Nine fixed power contacts on a robot tool changer need an insulating carrier. They work at 200 V and up to 15 A, and 3.2 mm of creepage is required between neighbours. One contact is in the middle and eight are on a 15 mm circle. Each has a 3.5 mm head, and a 2.46 mm shank to be pressed in, knurled but for a smooth band under the head, which seals.

Depths are from the mating plane. The aluminium housing has a 35 mm seat down to 9 mm, then a 24 mm hole into the wiring room, which must stay sealed. An M4 cone-point screw enters from the side at 6.5 mm, in line with one of the outer contacts, and should also fix the carrier's angle.

From the other half comes a rubber boot whose lip, 27 to 28 mm across, reaches 4.3 mm deep when free. It must be pressed back by about 0.8 mm on a smooth face. The insulator inside the boot reaches 3 mm deep, and has a 4.6 mm mouth at each sprung pin, which the contact's head enters. Sprung pins add 2 N a contact. Order 600 a year.

Phenolic laminate insulates and does not soften when contacts run warm. At 600 a year it is turned and drilled from stock, with the collars milled, and needs no mould.

The face lies 3.5 mm deep, which presses the boot's lip back by the 0.8 mm asked for. The lip lands outside all the contacts, on a plain flat ring.

Neighbouring contacts are 5.74 mm apart, so on a flat face their heads would leave only 2.2 mm. Each therefore stands on a collar, 3.6 mm wide and 0.8 mm high. The path down one collar and up the next brings creepage to 3.8 mm. The collars reach 0.3 mm into the other half's mouths, with 0.5 mm to each side. At the back only the thin shanks come through, 3.3 mm apart.

The 34.9 mm barrel rests on its shoulder at 9 mm. The 23.8 mm tail carries an O-ring, 21 × 1.5, which closes the wiring room. A dimple, 2.5 mm wide and 2 mm deep, takes the screw's cone and so fixes both height and angle. Holes of 2.4 mm grip the knurls, and close on the smooth bands under the heads, so that no air passes along the contacts.

The model, in CadQuery:

```python
"""Contact insulator 9. The mating plane is z = 0, and depths are negative z."""

import cadquery as cq
import math

EDGE = 0.5
SET_SCREW_Z = -6.5
CONTACT_CIRCLE = 15
SEAT = 35
SEAT_DEPTH = 9
INSULATOR_PLAY = 0.1
INSULATOR_FACE = -3.5
INSULATOR_BACK = -13.5
INSULATOR_TAIL_D = 23.8
TAIL_GROOVE_D = 21.6
TAIL_GROOVE_Z = 11.1
TAIL_GROOVE_W = 2
DIMPLE_D, DIMPLE_DEPTH = 2.5, 2  # the set screw's cone sits in it, and clocks and keeps the insulator
CONTACT_D = 2.4
COLLAR_D, COLLAR_H = 3.6, 0.8  # one under each head: 3.8 of creepage at the face, 3.3 at the tails, for 3.2 at 200 V in IEC 60664-1
COLLAR_TOP = INSULATOR_FACE + COLLAR_H


def circle(d, count):
    return [(d / 2 * math.cos(2 * math.pi * k / count), d / 2 * math.sin(2 * math.pi * k / count)) for k in range(count)]


POLES = [(0, 0), *circle(CONTACT_CIRCLE, 8)]
BARREL_R = (SEAT - INSULATOR_PLAY) / 2

part = (
    cq.Workplane("XZ")
    .polyline([
        (0, INSULATOR_FACE),
        (BARREL_R, INSULATOR_FACE),
        (BARREL_R, -SEAT_DEPTH + EDGE),
        (BARREL_R - EDGE, -SEAT_DEPTH),
        (INSULATOR_TAIL_D / 2, -SEAT_DEPTH),
        (INSULATOR_TAIL_D / 2, -TAIL_GROOVE_Z + TAIL_GROOVE_W / 2),
        (TAIL_GROOVE_D / 2, -TAIL_GROOVE_Z + TAIL_GROOVE_W / 2),
        (TAIL_GROOVE_D / 2, -TAIL_GROOVE_Z - TAIL_GROOVE_W / 2),
        (INSULATOR_TAIL_D / 2, -TAIL_GROOVE_Z - TAIL_GROOVE_W / 2),
        (INSULATOR_TAIL_D / 2, INSULATOR_BACK + EDGE),
        (INSULATOR_TAIL_D / 2 - EDGE, INSULATOR_BACK),
        (0, INSULATOR_BACK),
    ])
    .close()
    .revolve(360, (0, 0), (0, 1))
)

collars = cq.Workplane("XY", origin=(0, 0, INSULATOR_FACE)).pushPoints(POLES).circle(COLLAR_D / 2).extrude(COLLAR_H)
part = (
    part.union(collars)
    .copyWorkplane(cq.Workplane("XY", origin=(0, 0, COLLAR_TOP)))
    .pushPoints(POLES)
    .hole(CONTACT_D)
)

dimple = cq.Workplane("YZ", origin=(-BARREL_R, 0, SET_SCREW_Z)).circle(DIMPLE_D / 2).extrude(DIMPLE_DEPTH)

result = part.cut(dimple)
```
